- Couples four lasers and four photodiodes on a board to a fibre stub, at 850 nm.
- Origin: x from the module's nose shoulder, rearward; z up from the fibres' axis; mm.
- Stub: face at x 0.5, 7 × 3; fibres 0.25 apart, lit ones at y ±0.625 to ±1.375, 50 µm cores. Its two 0.699 pins, 4.6 apart, stand out 1.5.
- Board: face z 2.45, looking down; holes 1.0 at x 0.5, y ±2.3. Position is adjusted with the lasers lit, then glued.
- Arrays: x 2.4, 0.15 high, in line with the fibres. Driver and amplifier chips behind them, to x 4.45, y ±2, 0.25 high, with bond wires.
- Cord pushes the stub rearward with 12 N; a fixed wall at x 3.2, z ±0.6, takes it.
- Dust must not reach the dies. Up to 85 °C.
- 200,000 a year.

Light has to turn 90° between fibres and dies, and eight lanes must be aligned in one go. One clear polycarbonate moulding does both. A 45° face at x 2.4, with air behind it, reflects totally, since polycarbonate's critical angle is about 40°; no coating is needed.

Lenses of 0.25 mm radius focus at 0.25 / 0.57 = 0.44 mm, so both rows are recessed 0.45 mm from fibres and dies. The path between them is 3.3 mm. Light from a core's edge shifts only 0.12 mm over it, half the pitch.

The pin holes are 0.700 mm and 1.8 deep, 0.3 deeper than the pins reach, so the stub seats on its face. Pegs of 0.7 mm leave 0.15 mm all round for alignment. A closed rim surrounds the 0.6 mm deep room for the dies. The back meets the wall on both sides of the mirror: 12 / (1.2 × 5.3) = 1.9 MPa.

The part in FreeCAD (millimetres):

```python
"""Lens block. About the port's axis. A 45 degree face turns the light between two rows of lenses."""

import FreeCAD as App
import Part
from FreeCAD import Vector
import math

HEIGHT = 8.5
NOSE_DROP = 3.0
LABEL_Z = NOSE_DROP + HEIGHT
CARD_T = 1.0
BACK_Z = LABEL_Z - 2.25  # the board's face toward the cover
CHIP_Z = BACK_Z - CARD_T  # its face that carries the parts
AXIS_Z = 5.8
FERRULE_X = -7.5
STUB_L = 8.0
STUB_FLANGE = (7.0, 3.0, 2.0)
GUIDE_HOLE = 0.7
GUIDE_PITCH = 4.6
GUIDE_DEPTH = 1.5
GUIDE_RELIEF = 0.3  # room behind the pins' ends, so that the stub seats on its face
FIBRE_PITCH = 0.25
FIBRES = [(n + 2.5) * FIBRE_PITCH for n in range(4)]  # the four lit fibres on each side of the middle
DRAFT = 2
STUB_END, LENS_X, LENS_W, LENS_STEP, MIRROR_W, DIE_X = FERRULE_X + STUB_L, (0, 6.5), 8.6, 0.8, 3.3, 2.4
THRUST_X, THRUST_H = DIE_X + LENS_STEP, 1.2  # band about the port's axis, where a wall of the body takes the cord's push
LENS_R, LENS_SAG, LENS_RECESS = 0.25, 0.03, 0.45  # dies and fibres lie at the lenses' focus
DIE = (0.3, 1.0, 0.15)
PEG_AT = (0.5, 2.3)
PEG_D = 0.7
DIE_ROOM_X, DIE_ROOM_W = (1.2, 5.3), 6.2


def lean(depth):
    return depth * math.tan(math.radians(DRAFT))


def prism(points, width):
    """Solid from an outline in x and z, centred on y = 0."""
    corners = [Vector(x, -width / 2, z) for x, z in points]
    outline = Part.makePolygon(corners + corners[:1])
    return Part.Face(outline).extrude(Vector(0, width, 0))


def round_edges(box, axis, radius):
    """Fillet the edges of a box that run along the axis."""
    edges = [e for e in box.Edges if abs(e.Curve.Direction.dot(axis)) > 0.99]
    return box.makeFillet(radius, edges)


SHELF_Z = STUB_FLANGE[1] / 2 + 0.05

low, foot, room = -STUB_FLANGE[1] / 2, CHIP_Z - AXIS_Z, DIE[2] + LENS_RECESS

body = prism([
    (STUB_END, low), (THRUST_X - 0.4, low),
    (THRUST_X - lean(LENS_STEP + THRUST_H / 2), -THRUST_H / 2), (THRUST_X, LENS_STEP),
    (LENS_X[1], LENS_STEP), (LENS_X[1], foot), (LENS_X[0], foot),
    (LENS_X[0], SHELF_Z), (STUB_END, SHELF_Z),
], LENS_W)

# air behind the reflecting face
mirror_air = prism([
    (DIE_X - LENS_STEP, -LENS_STEP), (DIE_X - LENS_STEP - 0.1, low),
    (THRUST_X + 1, low), (THRUST_X, LENS_STEP),
], MIRROR_W)

# sealed room for the four dies, their wires and capacitors
die_room = Part.makeBox(
    DIE_ROOM_X[1] - DIE_ROOM_X[0], DIE_ROOM_W, room,
    Vector(DIE_ROOM_X[0], -DIE_ROOM_W / 2, foot - room),
)
die_room = round_edges(die_room, Vector(0, 0, 1), 0.2)

# air gap before the fibres
fibre_gap = Part.makeBox(LENS_RECESS, MIRROR_W, 1.0, Vector(STUB_END, -MIRROR_W / 2, -0.5))
fibre_gap = round_edges(fibre_gap, Vector(1, 0, 0), 0.2)

body = body.cut(mirror_air).cut(die_room).cut(fibre_gap)

lit = [s * y for y in FIBRES for s in (1, -1)]
fibre_lens = Part.makeSphere(LENS_R)
die_lens = fibre_lens.rotated(Vector(0, 0, 0), Vector(0, 1, 0), 90)
for y in lit:
    body = body.fuse(fibre_lens.translated(Vector(STUB_END + LENS_RECESS + LENS_R - LENS_SAG, y, 0)))
    body = body.fuse(die_lens.translated(Vector(DIE_X, y, foot - room - LENS_R + LENS_SAG)))

guide_holes = [
    Part.makeCylinder(
        GUIDE_HOLE / 2, GUIDE_DEPTH + GUIDE_RELIEF,
        Vector(STUB_END, s * GUIDE_PITCH / 2, 0), Vector(1, 0, 0),
    )
    for s in (-1, 1)
]

# pegs with play, to align it with the lasers lit
pegs = [
    Part.makeCylinder(PEG_D / 2, 0.8, Vector(PEG_AT[0], s * PEG_AT[1], foot))
    for s in (1, -1)
]

result = body.cut(guide_holes).multiFuse(pegs).removeSplitter()
Part.show(result)
```
